To tension the drive belt on one side of a pool robot, two idlers move together on this piece, which slides on the hull's flat side. From the drive shaft's axis, the idlers' 12 mm pins are 65 mm to each side and 31.1 mm down, and M5 bolts in the hull's slots are 45 mm to each side and 64 mm down; they let it move 2 mm up and 4 mm down. A pulley flange of 52 mm turns round the shaft in the same plane, and a fixed post 8.5 mm thick stands 64 mm below the shaft. The belt can load one pin with 233 N, up and outward, centred 11.5 mm from the piece's face. Expect pool water and 4,000 a year.

Both idlers have to move by the same amount and stay parallel, so one flat plate joins them. I cut it by laser from 3 mm 316: it stands the water, and pins and bolts can be welded into it. The overhung load tips a pin with 233 × 11.5 = 2.7 N m, and the plate passes this on by lying flat on the hull.

The pins' holes are 12.2 mm and the bolts' 5.5. The plate reaches 11 mm beyond each pin's axis at the sides and top.

Two cut-outs give the neighbours their room. The upper, of 27.5 mm radius, still clears the pulley's flange by 1.5 mm with the plate at the top of its travel. The lower is an arch of 34 mm radius, and the post stays clear of it over the whole travel. Between them a bridge 11.5 mm high remains. The outer corners are rounded to 4 mm.

The model, in build123d:

```python
"""Idler carrier. X runs along the hull's side, Y up and Z out from the hull; the drive shaft's axis is at X = 0, Y = 136. It has a notch for the drive pulley's flange and an arch over the fixed post."""

from build123d import *

CLEAR = {2.9: 3.2, 3: 3.4, 3.5: 3.9, 4: 4.5, 4.2: 4.6, 5: 5.5}
DRIVE_Z = 136
IDLER_Y = 65
IDLER_Z = 104.9
PIN_D = 12
CARRIER_T, CARRIER_BOLTS, CARRIER_TRAVEL = 3, [(45, 72), (-45, 72)], (2, 4)  # it slides up to take the track off and down to tension it


def outline(points, radius=0):
    with BuildSketch() as sketch:
        Polygon(*points, align=None)
        if radius:
            fillet(sketch.vertices(), radius)
    return sketch.face() if sketch.face().normal_at().Z > 0 else -sketch.face()


def mirrored(half):
    """A full outline from its right half."""
    return [*half, *((-x, y) for x, y in reversed(half) if x)]


ENDS = (1, -1)  # rear, front
DRIVE_FLANGE = (52, 2)

up, eye, (bolt_y, bolt_z) = CARRIER_TRAVEL[0], 11, CARRIER_BOLTS[0]
with BuildPart() as part:
    with BuildSketch() as sketch:
        add(outline(mirrored([(bolt_y + eye, bolt_z - eye), (IDLER_Y + eye, IDLER_Z - 7), (IDLER_Y + eye, IDLER_Z + eye)])))
        with Locations((0, DRIVE_Z - up)):
            Circle(DRIVE_FLANGE[0] / 2 + 1.5, mode=Mode.SUBTRACT)
        with Locations((0, bolt_z - eye)):
            Circle(bolt_y - eye, mode=Mode.SUBTRACT)
        fillet(sketch.vertices(), 4)
        with Locations(*((end * IDLER_Y, IDLER_Z) for end in ENDS)):
            Circle(PIN_D / 2 + 0.1, mode=Mode.SUBTRACT)
        with Locations(*CARRIER_BOLTS):
            Circle(CLEAR[5] / 2, mode=Mode.SUBTRACT)
    extrude(amount=CARRIER_T)

result = part.part
```
